At the end of a robot arm, this piece joins the last joint to a force sensor. The joint offers a spigot 63.91 mm in diameter and 10.5 mm long, with six radial M4 threads 6 mm from its shoulder, evenly spaced, and, midway between two, a radial 4.03 mm hole for a 4 mm pin that is driven in from outside once the spigot is home. The sensor is 72 mm across and has a central recess 20 mm wide and 3 mm deep, four M5 threads on a 42 mm circle and a 4.03 mm hole, 5 mm deep, for a 4 mm dowel on that circle, midway between two. Seen from the sensor, the pin lies 60° clockwise from the dowel. Shoulder and sensor face are 22 mm apart. A 4 mm air tube and a 2.5 mm lead pass through the middle. Tool and load weigh 7 kg and bend the joint with up to 12 N m. Make 200 a year.

Both neighbours are round and must run true, so the part is turned from 6061-T6 bar and its holes are drilled in a jig. Anodising protects it.

It is a cup 72 mm across. The mouth is a 64 mm bore, 11 mm deep, which leaves a 4 mm wall: enough to sink six M4 countersunk heads flush. A 6 mm web closes the cup and carries the sensor on a 19.96 mm pilot, 2.5 mm high, so it cannot bottom in the recess.

The M5 screws go in from inside the cup. A 56 mm recess, 5 mm deep, takes their heads level with the bore's floor, half a millimetre clear of the spigot. At 12 N m each pulls about 12,000 / (2 x 29.7) = 200 N, which is little for M5.

A 14 mm hole passes tube and lead. The dowel and pin holes are reamed 0.02 mm under size, so both pins stay put.

CAD program (CadQuery, mm):

```python
"""Tool flange."""

import math
import cadquery as cq

WRIST_3 = 100
RADIAL_ANGLES = range(30, 390, 60)
KEY_ANGLE = 60  # one radial pin clocks each spigot in its socket; the encoders of a joint are zeroed on a fixture against these holes
FIT = 0.04
PRESS = 0.02
SENSOR_H, SENSOR_PCD, SENSOR_PILOT, SENSOR_PIN, TOOL_WEB = 28, 42 - 14, 20, 4, 6  # the force sensor between the last joint and the changer
SENSOR_PCD = 42


class Small:
    """Module of axes 4 to 6"""
    side_z, socket, socket_out, socket_depth, radial = -25, 64, 72, 11, 4
    shoulder = 25
    radial_in, key = 6, 4
    reach = shoulder - side_z


CLEAR = {4: 4.5, 5: 5.5}
TOOL_FLANGE_H = WRIST_3 - Small.reach - SENSOR_H


def tool_flange_outline(size=0.5):
    """Outline of (radius, z) with its square outside corners chamfered."""
    r, h, pilot = Small.socket_out / 2, TOOL_FLANGE_H, (SENSOR_PILOT - FIT) / 2
    socket, depth, web = Small.socket / 2, Small.socket_depth, TOOL_FLANGE_H - TOOL_WEB
    return [
        (r - size, 0), (r, size),
        (r, h - size), (r - size, h),
        (pilot, h),
        (pilot, h + 2.5 - size), (pilot - size, h + 2.5),
        (7 + size, h + 2.5), (7, h + 2.5 - size),
        (7, web + size), (7 + size, web),
        (28, web),
        (28, depth + size), (28 + size, depth),
        (socket, depth),
        (socket, size), (socket + size, 0),
    ]


def radial(angle):
    """Workplane on the outside of the socket, z axis outward."""
    x, y = math.cos(math.radians(angle)), math.sin(math.radians(angle))
    r = Small.socket_out / 2
    return cq.Workplane(cq.Plane(origin=(r * x, r * y, Small.radial_in), xDir=(0, 0, 1), normal=(x, y, 0)))


def socket_holes(body):
    """Six countersunk holes and the seat of the pin, round the socket."""
    wall = (Small.socket_out - Small.socket) / 2 + 1
    for angle in RADIAL_ANGLES:
        # ISO 10642 screw
        body = body.copyWorkplane(radial(angle)).pushPoints([(0, 0)]).cskHole(
            CLEAR[Small.radial], 2.24 * Small.radial, 90, depth=wall
        )
    # The socket's mouth looks down, so its angles run clockwise from above
    return body.copyWorkplane(radial(-KEY_ANGLE)).pushPoints([(0, 0)]).hole(Small.key - PRESS, wall)


def make_tool_flange():
    face = cq.Workplane("XY", origin=(0, 0, TOOL_FLANGE_H))
    flange = (
        cq.Workplane("XZ")
        .polyline(tool_flange_outline())
        .close()
        .revolve(360, (0, 0, 0), (0, 1, 0))
        .copyWorkplane(face)
        .polarArray(SENSOR_PCD / 2, 45, 360, 4)
        .hole(CLEAR[5], TOOL_WEB)
        .copyWorkplane(face)
        .pushPoints([(SENSOR_PCD / 2, 0)])
        .hole(SENSOR_PIN - PRESS, TOOL_WEB)
    )
    return socket_holes(flange)


result = make_tool_flange()
```
